- Datum: middle of the lower edge, outer face; y right and z up seen from behind, mm.
- Closes a robot's back and carries its switch, ports and a circuit board.
- Side walls: inner faces y ±74.5; 3.4 holes 8.2 forward of the datum face, z 27.3 and 34.8.
- Board, its face 8 forward: M3 holes 76×26 about (-7, 19.8). Six 3 mm lamps, 5 apart from (-36, 31.8). Three 3.5 mm buttons at y -1, 10, 21, z 31.3. Ports within 66.5×9 about (-7, 9.3).
- Snap-in rocker, 12.7×19, at (-59, 25.8); 8 mm inlet at (-59, 7.8).
- USB nose 14.5×16 at (52, 25.8); HDMI nose 16×7 at (52, 8.3); each with M3 ears 14 to either side.
- Plugs push with 40 N.
- Tail above: underside at z 43.6, falling 45 degrees rearward. Leave 300 mm² for air.
- 300 a year, indoors.

This is a plate full of openings between two walls, so it is laser-cut from 1.5 mm 5052-H32 with a flange folded forward at each end. The flanges are 14 mm deep and carry pressed-in M3 nuts. The panel is then screwed through the side walls from outside, with a 0.25 mm gap at each wall.

It is 39.55 mm high. That puts the top edge 4.8 mm above the upper nuts, which M3 press nuts need; at 39.25 mm they would have only 4.5 mm. It leaves a slot of 2.9 mm under the sloping tail, and 2.9 x 148.5 = 430 mm² for air.

Two 8 mm standoffs pressed into 4.2 mm holes hold the board at the top, and two M3x16 screws in 3.4 mm holes, with loose 6.5 mm spacers and nuts, hold it at the bottom. So lamps and buttons reach their own holes and the ports share one opening of 67.4 x 9.8 mm. The lower two holes are too near that opening for standoffs: 4.3 mm from centre to edge, where M3 press-in standoffs need about 6 mm, so the edge would bulge and the grip suffer. USB and HDMI noses have 0.3 mm of play all round.

The highest stress runs through those two openings, where 15.35 mm of height is left. A 40 N push there gives 764 N mm, or 133 MPa, without help from the sockets' ears. The sheet yields at about 190 MPa.

CAD program (FreeCAD, mm):

```python
"""Rear panel. Carries the switch, the sockets and the rear board. Origin: the middle of its outer face's lower edge"""

import FreeCAD as App
import Part
from FreeCAD import Vector

SHEET = 1.5
BEND_R = 1.5
BEND_OUT = BEND_R + SHEET
SEAM = 0.25  # between coated sheets
M3_CLEAR = 3.4
CLINCH_HOLE = 4.2  # shank of self-clinching M3 nuts and standoffs
TUB_W = 152
WALL_Y = TUB_W / 2 - SHEET  # inner face of a side wall
REAR_X, REAR_WALL_TOP = 89, 50  # set in, so that tail and tyres guard the rocker and the ports
PANEL_Z, PANEL_TOP, PANEL_FLANGE = REAR_WALL_TOP + SEAM, 89.8, 14  # cooling air comes in between its top edge and the tail; the upper nuts need 4.8 below that edge
PANEL_SCREW_X, PANEL_SCREW_Z = REAR_X - 8.2, (77.5, 85)  # clear of the rear tyres
REAR_BOARD_HOLES = (76, 26)
REAR_BOARD_AT = (-7, 70)
REAR_FRONT = {"expansion": ("IDC5", -23, -10.5), "sensor": ("IDC3", -3.5, -10.5), "servo": ("servo", 13.6, -10.5), "usb": ("usb", 28, -10.5)}
LAMPS = [(-29 + 5 * k, 12) for k in range(6)]
BUTTONS = [(6 + 11 * k, 11.5) for k in range(3)]
HEADER_OPENING, LAMP_HOLE, BUTTON_HOLE = (67.4, 9.8), 3.5, 4.2
ROCKER_AT, ROCKER_CUT, INLET_AT, INLET_HOLE = (-59, 76), (13.1, 19.4), (-59, 58), 8.4
USB_PANEL_AT, USB_NOSE, HDMI_PANEL_AT, HDMI_NOSE = (52, 76), (14.5, 16), (52, 58.5), (16, 7)  # the noses come through, flush with the panel
NOSE_PLAY, EAR_PITCH = 0.6, 28  # a plug 22 wide passes between the ears' screws


def corners(pitch, centre=(0, 0)):
    """The four points of a rectangular hole pattern."""
    return [(centre[0] + i * pitch[0] / 2, centre[1] + j * pitch[1] / 2) for i in (-1, 1) for j in (-1, 1)]


def bent_block(half_width, front, height, radius):
    """A block from the flanges' free edges to x = front, with its two upright front edges rounded."""
    block = Part.makeBox(PANEL_FLANGE + front, 2 * half_width, height, Vector(-PANEL_FLANGE, -half_width, 0))
    edges = [e for e in block.Edges if abs(e.CenterOfMass.x - front) < 1e-6 and abs(e.CenterOfMass.z - height / 2) < 1e-6]
    return block.makeFillet(radius, edges)


def hole(y, z, diameter):
    """A round cutter through the panel."""
    return Part.makeCylinder(diameter / 2, SHEET, Vector(-SHEET, y, z - PANEL_Z), Vector(1, 0, 0))


def opening(y, z, width, height):
    """A rectangular cutter through the panel, centred on y, z."""
    return Part.makeBox(SHEET, width, height, Vector(-SHEET, y - width / 2, z - PANEL_Z - height / 2))


PANEL_EARS = [(y + side * EAR_PITCH / 2, z) for y, z in (USB_PANEL_AT, HDMI_PANEL_AT) for side in (-1, 1)]

half = WALL_Y - SEAM
panel_height = PANEL_TOP - PANEL_Z
panel = bent_block(half, 0, panel_height, BEND_OUT).cut(bent_block(half - SHEET, -SHEET, panel_height, BEND_R))

board_y, board_z = REAR_BOARD_AT
board_holes = corners(REAR_BOARD_HOLES, REAR_BOARD_AT)
cutters = [hole(y, z, CLINCH_HOLE) for y, z in board_holes if z > board_z]  # standoffs
cutters += [hole(y, z, M3_CLEAR) for y, z in board_holes if z < board_z]  # screws with loose spacers, as the ports' opening is too near for standoffs
cutters += [hole(board_y + y, board_z + z, LAMP_HOLE) for y, z in LAMPS]
cutters += [hole(board_y + y, board_z + z, BUTTON_HOLE) for y, z in BUTTONS]
header = opening(board_y, board_z + REAR_FRONT["servo"][2], *HEADER_OPENING)
cutters.append(header.makeFillet(0.5, [e for e in header.Edges if abs(e.CenterOfMass.x + SHEET / 2) < 1e-6]))
cutters.append(opening(*ROCKER_AT, *ROCKER_CUT))
for place, (width, height) in ((USB_PANEL_AT, USB_NOSE), (HDMI_PANEL_AT, HDMI_NOSE)):
    cutters.append(opening(*place, width + NOSE_PLAY, height + NOSE_PLAY))
cutters.append(hole(*INLET_AT, INLET_HOLE))
cutters += [hole(y, z, M3_CLEAR) for y, z in PANEL_EARS]

# one cutter passes through both flanges
for z in PANEL_SCREW_Z:
    cutters.append(Part.makeCylinder(CLINCH_HOLE / 2, 2 * half, Vector(PANEL_SCREW_X - REAR_X, -half, z - PANEL_Z), Vector(0, 1, 0)))

result = panel.cut(cutters)
Part.show(result)
```
